On the outer face of a wrist fork, one piece must hold a strain wave gear's fixed ring and the motor that drives it by belt. Measured from that face and the pitch axis, the ring is Ø85 × 10 mm and starts at 26 mm; a 4 mm cap lies on it, and the Ø62.4 mm flexible cup turns inside from 2 mm up. The fork offers sixteen M4 threads and two Ø5 dowels on a 75 mm circle, the dowels on the x axis and the threads every 22.5° from 11.25°, and a flush Ø58 mm bearing that must be kept in. The motor is 40 mm square, with a Ø30 pilot, four M4 on 46 mm and its face at 29 mm; it hangs toward the fork at x −98, y −52, and needs ±2 mm of belt adjustment. A cover stands on M3 studs at (−41, −54), (39, −76) and (−60, 15); its edge sits 6 mm above the fork's face and follows the outline round five circles (x, y, radius): (0, 0, 50), (−100, 20, 12), (−117, −55, 37), (52, −78, 14) and (52, −30, 14). Peak torque is 140 Nm, indoors; build one a year.

The gear ring and the motor must keep their distance under belt pull, so both seats are cut in one piece of 6061, milled from plate in two set-ups.

A Ø92 ring stands on a 6 mm base and ends 39 mm above the fork's face. Its Ø85 bore is 13 mm deep: 10 mm for the gear ring and 3 mm to centre the cap. Long screws pass through cap, gear ring and plate into the fork. At 140 Nm each of the sixteen takes 140 / (16 × 0.0375) = 233 N, and two reamed holes fit the dowels. At the foot the bore narrows to 54 mm for 2 mm of height, and that lip keeps the Ø58 bearing in.

The motor hangs under a 5 mm roof, in a pocket of 46 × 42 mm. The pilot and screw holes in the roof are slots with ±2 mm of travel along the belt. The pocket is milled from the fork's side, everything else from outside. Three M3 threads go through the base for the cover's studs.

The model, in build123d:

```python
"""Pitch plate. It carries the circular spline in a ring, and the motor under a roof whose slots set the belt's tension.
Z is the pitch axis and points outward; the fork's outer face lies at z = 66."""

import math
from build123d import *

UP = (0, 0, 1)
DOWN = (0, 0, -1)
CUT = Mode.SUBTRACT


def ring(count, pitch_d, z=0, start=0, centre=(0, 0)):
    """Points evenly spaced on a circle about Z."""
    turns = [math.radians(start + 360 * k / count) for k in range(count)]
    return [(centre[0] + pitch_d / 2 * math.cos(t), centre[1] + pitch_d / 2 * math.sin(t), z) for t in turns]


def both(half, middle=0):
    return (middle - half, middle + half)


def at(points, x=None, y=None, z=None):
    """The same points with one coordinate replaced."""
    return [tuple(old if new is None else new for old, new in zip(p, (x, y, z))) for p in points]


PITCH = {2: 0.4, 2.5: 0.45, 3: 0.5, 4: 0.7, 5: 0.8, 6: 1, 8: 1.25}
CLEAR = {2: 2.4, 2.5: 2.9, 3: 3.4, 4: 4.5, 5: 5.5, 6: 6.6}
COUNTERBORE = {3: 6, 4: 8, 5: 9.5, 6: 11}
SLIP = 0.02  # is added to the holes that go over dowels: the stock oversize reamer
LEAD_IN = 0.4
HUB_Z = -28
SPLINE_D = 85
SPLINE_Z = (-62, -52)
CUP_ROOM_D = 66
SPLINE_PCD = 75
WAVE_Z = (SPLINE_Z[0] + 1, SPLINE_Z[1] + 3)
MOTOR_FLANGE_Z = -70
SPLINE_SCREWS = ring(16, SPLINE_PCD, MOTOR_FLANGE_Z, 11.25)
FORK_Y = (48, 66)
TRUNNION_END = 68
CASE_LOBES = [(0, 0, 50), (-100, 20, 12), (-117, -55, 37), (52, -78, 14), (52, -30, 14)]  # x along the case's lower edge, y, radius
CASE_Z = (72, 125)
CASE_SCREWS = [(-41, -54, CASE_Z[1]), (39, -76, CASE_Z[1]), (-60, 15, CASE_Z[1])]
PITCH_SET_Z = TRUNNION_END + HUB_Z
PITCH_SPLINE_Z, PITCH_WAVE_Z = ([PITCH_SET_Z - z for z in span[::-1]] for span in (SPLINE_Z, WAVE_Z))
PITCH_RING_D = 92
PITCH_RING_TOP = 105
PITCH_CAP_T = 4
PITCH_SCREWS, PITCH_DOWELS = at(SPLINE_SCREWS, z=PITCH_SPLINE_Z[1] + PITCH_CAP_T), ring(2, SPLINE_PCD)
BELT_PITCH = 3
BELT_LENGTH = 345
PULLEY_TEETH = (60, 20)
PULLEY_R = [teeth * BELT_PITCH / (2 * math.pi) for teeth in PULLEY_TEETH]
BELT_FREE = BELT_LENGTH - math.pi * sum(PULLEY_R)
BELT_SPAN = (BELT_FREE + math.sqrt(BELT_FREE ** 2 - 8 * (PULLEY_R[0] - PULLEY_R[1]) ** 2)) / 4
SERVO = 40
SERVO_PILOT_D = 30
SERVO_Z = 95
SERVO_TURN = 208
SERVO_ROOF = 5
BELT_TAKE_UP = 2
SERVO_SCREWS = ring(4, 46, start=45)


def slab(sketch, axis, span, mode=Mode.ADD):
    """Extrudes a sketch along an axis. Its coordinates are y z for "X", x z for "Y" and x y for "Z"."""
    low, high = sorted(span)
    plane = {"X": Plane.YZ.offset(low), "Y": Plane.XZ.offset(-high), "Z": Plane.XY.offset(low)}[axis]
    extrude(plane * sketch, high - low, dir=plane.z_dir, mode=mode)


def panel(u, v, r=0):
    """A rectangle between two pairs of coordinates."""
    with BuildSketch() as s:
        with Locations((sum(u) / 2, sum(v) / 2)):
            size = abs(u[1] - u[0]), abs(v[1] - v[0])
            RectangleRounded(*size, r) if r else Rectangle(*size)
    return s.sketch


def belt(lobes):
    """The outline round circles (x, y, radius) that are listed anticlockwise."""
    lines = []
    for (x0, y0, r0), (x1, y1, r1) in zip(lobes, lobes[1:] + lobes[:1]):
        t = math.atan2(y1 - y0, x1 - x0) - math.acos((r0 - r1) / math.hypot(x1 - x0, y1 - y0))
        lines.append([Vector(x + r * math.cos(t), y + r * math.sin(t)) for x, y, r in ((x0, y0, r0), (x1, y1, r1))])
    with BuildSketch() as s:
        with BuildLine():
            for (a, b), (c, _) in zip(lines, lines[1:] + lines[:1]):
                Line(a, b)
                TangentArc(b, c, tangent=b - a)
        make_face()
    return s.sketch


def post(d, spots, way, length, mode=Mode.ADD):
    with Locations(*[Plane(p, z_dir=way) for p in spots]):
        Cylinder(d / 2, length, align=(Align.CENTER, Align.CENTER, Align.MIN), mode=mode)


def hole(kind, d, spots, way, depth, blind=False, counterbore=None, sink=None, pitch=None):
    """Holes from the spots along the way: "drill", "ream", "bore" or "tap". Under a blind thread or reamed hole the drill goes on."""
    r = d / 2
    if counterbore:
        wall = [(counterbore[0] / 2, 0), (counterbore[0] / 2, counterbore[1]), (r, counterbore[1])]
    elif sink or kind in ("ream", "bore"):
        mouth = sink / 2 if sink else r + LEAD_IN * (1 if d > 4 else 0.5)
        wall = [(mouth, 0), (r, mouth - r)]
    else:
        wall = [(r, 0)]
    wall.append((r, depth))
    if blind and kind in ("tap", "ream"):
        core, more = (d - pitch, 2.5 * pitch) if kind == "tap" else (round(d - 0.2, 1), 1)
        wall += [(core / 2, depth), (core / 2, depth + more)]
    cutter = Solid.revolve(Face(Wire.make_polygon([(0, 0, 0), *[(x, 0, z) for x, z in wall], (0, 0, wall[-1][1])])), 360, Axis.Z)
    add([Plane(p, z_dir=way) * cutter for p in spots], mode=CUT)


def tapped(m, spots, way, depth, blind=True, pitch=None):
    hole("tap", m, spots, way, depth, blind, pitch=pitch or PITCH[m])


def passed(m, spots, way, depth, sunk=0):
    """Clearance holes for screws, counterbored by sunk."""
    hole("drill", CLEAR[m], spots, way, depth, counterbore=(COUNTERBORE[m], sunk) if sunk else None)


SERVO_SEAT = Rot(0, 0, SERVO_TURN) * Pos(BELT_SPAN, 0, 0)

foot, seat, roof, slide_ = FORK_Y[1], PITCH_SPLINE_Z[0], SERVO_Z + SERVO_ROOF, 2 * BELT_TAKE_UP
with BuildPart() as part:
    slab(belt(CASE_LOBES), "Z", (foot, CASE_Z[0]))
    post(PITCH_RING_D, [(0, 0, foot)], UP, PITCH_RING_TOP - foot)
    slab(SERVO_SEAT * panel(both(SERVO / 2 + 8), both(SERVO / 2 + 6), 10), "Z", (foot, roof))
    slab(SERVO_SEAT * panel(both(SERVO / 2 + 1 + BELT_TAKE_UP), both(SERVO / 2 + 1), 6.5), "Z", (foot, SERVO_Z), CUT)
    with BuildSketch(mode=Mode.PRIVATE) as slots:
        SlotCenterToCenter(slide_, SERVO_PILOT_D + 0.2)
        with Locations(*SERVO_SCREWS):
            SlotCenterToCenter(slide_, CLEAR[4])
    slab(SERVO_SEAT * slots.sketch, "Z", (SERVO_Z, roof), CUT)
    post(54, [(0, 0, foot)], UP, seat - foot, CUT)
    post(CUP_ROOM_D, [(0, 0, TRUNNION_END)], UP, seat - TRUNNION_END, CUT)
    hole("bore", SPLINE_D, [(0, 0, PITCH_RING_TOP)], DOWN, PITCH_RING_TOP - seat, blind=True)
    passed(4, at(PITCH_SCREWS, z=seat), DOWN, seat - foot)
    hole("ream", 5 + SLIP, at(PITCH_DOWELS, z=seat), DOWN, seat - foot)
    tapped(3, at(CASE_SCREWS, z=foot), UP, CASE_Z[0] - foot, blind=False)

result = part.part
```
